Four uprights join the chassis of a small delivery vehicle to its roof frame; each stands on a 40 mm steel rail whose top is 370 mm above the ground, and carries a 20 mm steel cross-member whose underside is at 1,030 mm. The front pair also holds a 4 mm equipment plate on its forward faces, with 4.8 mm tapping screws at heights of 585 and 845 mm, and the rear pair one on its rearward faces at 410 and 813 mm. The heavier plate weighs 12 kg with its centre of mass 40 mm off the posts' faces, kerbs shake it at 3 g, road spray reaches the posts, and 80 are needed a year.

The post is a straight strut between two steel members, so it is a length of square steel tube that can be welded to both. The heights give 1,030 − 370 = 660 mm, sawn square.

Half of the 12 kg plate at 3 g is 177 N, acting 50 mm from the axis of a 20 mm tube: 8.9 N m. A wall of 1.5 mm gives a section modulus of about 580 mm³, so the stress is 15 MPa, and still under 20 at a screw hole. The wall is there for welding and for the screws' grip more than for strength.

Each screw gets a 3.8 mm pilot hole through one wall only. Every post is drilled for both plates, two holes on one face and two on the opposite one. Two spare holes in each post, with the sealant that closes them, cost less than keeping front and rear posts apart, and a post can't end up at the wrong end of the vehicle. Left open, the spare holes would let in road spray, which would collect in the post's foot and rust its 1.5 mm wall from inside. So once the welded frame is painted, and before anything is fitted to it, each gets a dab of body sealant: the rearward two in the front posts, and the forward two in the rear ones.

The model, in CadQuery:

```python
"""Frame post. Drilled on opposite faces for the nose plate and the tail plate.
It is drawn lying down: x is the height above the ground, and +z looks forward."""

import cadquery as cq

ROOF_Z = 1075
TAPPING_PILOT = {3.5: 2.8, 4.8: 3.8}
RIVET_NUT_HEAD = 2
TUBE = 40
LIGHT_TUBE = 20
LIGHT_WALL = 1.5
UPPER_RAIL_Z = 350
BOW_Z = ROOF_Z - 3 - 1.5 * LIGHT_TUBE - RIVET_NUT_HEAD
PLATE_Z = ((560, 870), (385, 838))
PLATE_SCREW_INSET = 25


def hole(d, at, along, depth):
    """A hole from at."""
    plane = cq.Plane(origin=at, xDir=(1, 0, 0), normal=along)
    return cq.Workplane(plane).circle(d / 2).extrude(depth)


def pad(width, height, radius, start, amount):
    """Extrudes a rounded rectangle."""
    return (
        cq.Workplane("YZ", origin=(start, 0, 0))
        .rect(width, height)
        .extrude(amount)
        .edges("|X")
        .fillet(radius)
    )


def tube(start, end, side, wall, holes=()):
    """Square tube along x; each hole is (diameter, x, the way into it along z), and goes through one wall."""
    bore = side - 2 * wall
    part = pad(side, side, 2 * wall, start, end - start).cut(pad(bore, bore, wall, start, end - start))
    for d, x, way in holes:
        part = part.cut(hole(d, (x, 0, -way * side / 2), (0, 0, way), wall + 1))
    return part


def plate_screw_zs(span):
    return span[0] + PLATE_SCREW_INSET, span[1] - PLATE_SCREW_INSET


# The two holes that a post doesn't use are closed with body sealant once the frame is painted
holes = [(TAPPING_PILOT[4.8], z, way) for span, way in zip(PLATE_Z, (-1, 1)) for z in plate_screw_zs(span)]

result = tube(UPPER_RAIL_Z + TUBE / 2, BOW_Z - LIGHT_TUBE / 2, LIGHT_TUBE, LIGHT_WALL, holes)
```
